Four a year, two per exoskeleton. Each piece fixes a hip belt to a tube of the pelvic frame and lets the fitter move it along the tube.

The tube is 19 mm and passes right through. Its axis is x; y points to the wearer and z is up. It has cross holes at a 10 mm pitch. The frame's standard cross screws are M3 × 30 countersunk, entering from the outer side. Here they belong at x = -12 and -2.

The belt's seat is the plane y = 22. Two M5 screws come from inside the belt at (x, z) = (12, -20) and (4, -32), and reach 7 mm past that plane. In swing the frame hangs on the belt. Reckon with 80 N on one piece alone, acting at the tube.

The belt's screws lie below the tube, so the block has a tail that reaches down to z = -40, with its rear corner cut away. I mill it from 6061. Its loads are small, and four a year don't pay for a casting.

- The body runs from y = -15 to the belt's plane at 22, and is 44 mm long for a good grip on the tube. The bore is 19.05 mm, so the tube slides.
- The M3 screws are 30 mm long but the body is 37 mm deep. A pocket of 36 × 24 mm, 7 mm deep on the belt's side, brings it to 30 mm where they pass. They are countersunk in the near wall and tapped in the far one.
- The M5 threads are 9 mm deep for 7 mm of screw. The load's moment at the belt is 80 × 0.022 = 1.8 N m. Over the 12 mm of height between the screws that is about 147 N.

CAD program (CadQuery, mm):

```python
"""Belt block."""

from math import radians, tan
import cadquery as cq

PITCH = {2: 0.4, 3: 0.5, 4: 0.7, 5: 0.8}
SUNK_HEAD = 2.24  # ISO 10642, in diameters
POINT = tan(radians(31))  # a 118 degree drill's point, in radii
LEAD_IN = 0.5
SOCKET_D = 19.05
CROSS_D = 3.2
ELBOW_W = 30
BELT_Y = 22
BELT_BLOCK = [(22, 16), (-22, 16), (-22, -12), (-4, -40), (22, -40)]
BLOCK_POCKET, BLOCK_POCKET_CORNER = (36, 24), 5.5  # toward the belt
BELT_SCREWS = ((12, -20), (4, -32))


def tapped(d, depth):
    """A blind thread, drilled three pitches deeper."""
    core, bottom = d - PITCH[d], depth + 3 * PITCH[d]
    return (
        cq.Workplane("XY")
        .polyline([
            (0, 0),
            (d / 2, 0),
            (d / 2, -depth),
            (core / 2, -depth),
            (core / 2, -bottom),
            (0, -bottom - POINT * core / 2),
        ])
        .close()
        .revolve(360, (0, 0, 0), (0, 1, 0))
    )


BLOCK_CROSS = [(x, 0) for x in (-12, -2)]

part = (
    cq.Workplane("XZ", origin=(0, BELT_Y, 0))
    .polyline(BELT_BLOCK)
    .close()
    .extrude(BELT_Y + ELBOW_W / 2)
    .edges("|Y")
    .fillet(3)
)

pocket = (
    cq.Workplane("XZ", origin=(0, BELT_Y, 0))
    .rect(*BLOCK_POCKET)
    .extrude(BELT_Y - ELBOW_W / 2)
    .edges("|Y")
    .fillet(BLOCK_POCKET_CORNER)
)
part = part.cut(pocket)

# A bore with a lead-in.
socket = cq.Workplane("YZ").circle(SOCKET_D / 2).extrude(BELT_BLOCK[0][0], both=True)
part = part.cut(socket).faces(">X").edges("%CIRCLE").chamfer(LEAD_IN)

# For M3 screws through a tube: clear in the near wall, tapped in the far one.
part = (
    part.copyWorkplane(cq.Workplane("XZ", origin=(0, -ELBOW_W / 2, 0)))
    .pushPoints(BLOCK_CROSS)
    .cskHole(CROSS_D, SUNK_HEAD * 3, 90, depth=ELBOW_W / 2)
    .pushPoints(BLOCK_CROSS)
    .hole(3, depth=ELBOW_W)
)

for x, z in BELT_SCREWS:
    part = part.cut(tapped(5, 9).translate((x, BELT_Y, z)))

result = part
```
